A 550 kg machine stands on levelling feet and rolls on four castors once the feet are wound up. Design the piece that joins a castor to the frame.

- **Frame:** a welded S235 tube, 60 x 60 x 3 mm, with outside corners of 4 mm radius. With the feet set, its underside is 100 mm above the floor. It has four 9 mm holes there, 38 mm apart across the tube and 84 mm along it.
- **Castor:** top plate 50 x 100 x 4 mm, with four holes for M6 on the same 38 x 84 mm pattern. It is 89.5 mm high overall and must come off for replacement.
- **Clearance:** at least 3 mm under the wheel when the machine stands on its feet.
- **Load:** on an uneven floor two diagonal castors can carry everything, so 2,700 N each.

We need 400 a year.

The tube's 3 mm wall would give an M6 screw only three threads. A separate plate, welded on with the rest of the frame, gives it six: 6 mm of S235 at 1 mm pitch. The 2,700 N presses the plate against the tube, so the screws only hold the castor on and take side knocks.

Thickness also sets the wheel's clearance: 100 − 6 − 89.5 = 4.5 mm, above the 3 mm asked.

The plate is 52 mm wide, which is the flat of the tube between its rounded corners (60 − 2 x 4), so it lies flat to its edges. At 110 mm it is 10 mm longer than the castor's top plate.

It is laser-cut with 3 mm corners, and its four 6 mm holes carry the M6 threads. The tube's 9 mm holes leave room for the screw tips.

CAD program (build123d, mm):

```python
"""Castor plate."""

import math
from build123d import *

def pm(half, middle=0):
    """The two values half to either side of middle."""
    return (middle - half, middle + half)


def grid(firsts, seconds):
    return [(a, b) for a in firsts for b in seconds]


CASTOR_HOLES = grid(pm(19), pm(42))
CASTOR_PLATE = (52, 110, 6)
ADD, CUT = Mode.ADD, Mode.SUBTRACT
RIGHT = (1, 0, 0)
BACK = (0, 1, 0)
UP = (0, 0, 1)
ALONG = {"X": RIGHT, "Y": BACK, "Z": UP}


def plane(axis, at):
    return {"X": Plane.YZ.offset(at), "Y": Plane.XZ.offset(-at), "Z": Plane.XY.offset(at)}[axis]


def outline(points):
    """A face through corners (a, b), or (a, b, radius) where the corner is round."""
    corners, ends, edges = [Vector(p[0], p[1]) for p in points], [], []
    for k, (point, here) in enumerate(zip(points, corners)):
        if len(point) == 2:
            ends.append((here, here))
            continue
        back, on = (corners[k - 1] - here).normalized(), (corners[(k + 1) % len(corners)] - here).normalized()
        half, radius = math.radians(back.get_angle(on)) / 2, point[2]
        ends.append((here + back * (radius / math.tan(half)), here + on * (radius / math.tan(half))))
        edges.append(Edge.make_three_point_arc(ends[-1][0], here + (back + on).normalized() * (radius / math.sin(half) - radius), ends[-1][1]))
    edges += [Edge.make_line(a[1], b[0]) for a, b in zip(ends, ends[1:] + ends[:1]) if (a[1] - b[0]).length > 1e-6]
    return Face(Wire.combine(edges)[0])


def oblong(firsts, seconds, radius=0):
    points = [(firsts[0], seconds[0]), (firsts[1], seconds[0]), (firsts[1], seconds[1]), (firsts[0], seconds[1])]
    return [(*p, radius) for p in points] if radius else points


def prism(axis, span, points, mode=ADD):
    with BuildSketch(plane(axis, span[0])) as sketch:
        add(outline(points))
    extrude(sketch.sketch, amount=span[1] - span[0], dir=ALONG[axis], mode=mode)


def block(xs, ys, zs, mode=ADD, radius=0):
    prism("Z", zs, oblong(xs, ys, radius), mode)


def rounds(axis, span, points, d, mode=ADD):
    with Locations(plane(axis, sum(span) / 2)), Locations(*points):
        Cylinder(d / 2, span[1] - span[0], mode=mode)


def holes(axis, span, points, d):
    rounds(axis, span, points, d, CUT)


width, length, t = CASTOR_PLATE
with BuildPart() as plate:
    block(pm(width / 2), pm(length / 2), (-t, 0), radius=3)
    holes("Z", (-t, 0), CASTOR_HOLES, 6)

result = plate.part
```
